The top of a folded steel leg must become a stiff, threaded seat for the tray that it carries. The leg is a channel in 2 mm sheet, 216 mm wide inside, with 2 mm inside bend radii. Datum: inner face of its web, mid-width; x toward the open side. A cover closes that side at x 50. The tray lies flat on the leg's top edge, and its M5 screws come down at x 14.5, y ±20 and ±68, and at x 8 and 36, y ±92. An endless belt, 9 mm wide, runs vertically through at x 36 to 45; its two strands span 23 mm, centred on y −44 in one leg and +44 in the other. It is fitted last, from the open side. A push on the machine puts 11 N m into this joint, tipping the tray about the y axis. 240 a year.

What matters is that the tipping moment gets from the screws into the channel's walls. A plate welded to the web and both flanges, level with the leg's top, does that directly. The screws at y ±92 lie close to the flanges. With 28 mm between the screws of each pair, 11 N m puts about 200 N on a screw, which is little for M5.

The plate is S235 steel, 49.5 × 215.8 × 5 mm. It has 0.1 mm of play at each flange for welding and stays 0.5 mm short of the cover. Five millimetres gives six turns of thread. The eight M5 holes are drilled and tapped after welding, so distortion cannot shift them.

Two notches, 30 mm wide, open toward the cover, so that the endless belt goes in sideways, straight onto its pulleys. Through a closed hole it would have to be pinched into a loop and pushed. They mirror each other, so one shape fits both legs. The outline is laser-cut, and the cap is powder coated with the leg.

CAD program (CadQuery, mm):

```python
"""Leg cap. Welded to the web and both flanges, flush with the leg's top. A pair of screws beside each flange takes a sideways push into the tray. x = 0 lies 18 out from the web's inner face, and z = 0 is the cap's top."""

import cadquery as cq

SIDES = (1, -1)
RAIL_X = 308
DRIVE_Y = -44  # the belt's middle in one leg; the other leg has it at +44
LEG_X = 288
LEG_D = 220
LEG_T = 2
LEG_CAP_W, LEG_CAP_T, LEG_CAP_PLAY = 49.5, 5, 0.1
BLOCK_IN = RAIL_X - LEG_X - LEG_T
SPACER_L = 6
PULLEY_X = 316.5
STAND_HOLE = 24
STAND_EDGE = 6
STAND_X = PULLEY_X - SPACER_L
LEG_CAP_HOLES = [(STAND_X - STAND_EDGE, s * DRIVE_Y + t * STAND_HOLE) for s in SIDES for t in SIDES] + [(x, s * 92) for s in SIDES for x in (298, 326)]
BELT_NOTCH_X, BELT_NOTCH_W = 322, 30

LEG_CAP_THREADS = [(x - RAIL_X, y) for x, y in LEG_CAP_HOLES]

x0, y, r = -BLOCK_IN, LEG_D / 2 - LEG_T - LEG_CAP_PLAY, LEG_T + 0.5

notches = (
    cq.Workplane("XY")
    .pushPoints([(BELT_NOTCH_X - RAIL_X + 15, s * DRIVE_Y) for s in SIDES])
    .rect(30, BELT_NOTCH_W)
    .extrude(-LEG_CAP_T)
    .edges("|Z")
    .fillet(3)
)

cap = (
    cq.Workplane("XY", origin=(x0, 0, -LEG_CAP_T))
    .box(LEG_CAP_W, 2 * y, LEG_CAP_T, centered=(False, True, False))
    .edges("|Z and <X")
    .fillet(r)
    .cut(notches)
    .faces(">Z")
    .workplane(origin=(0, 0, 0))
    .pushPoints(LEG_CAP_THREADS)
    .hole(5)
)

result = cap
```
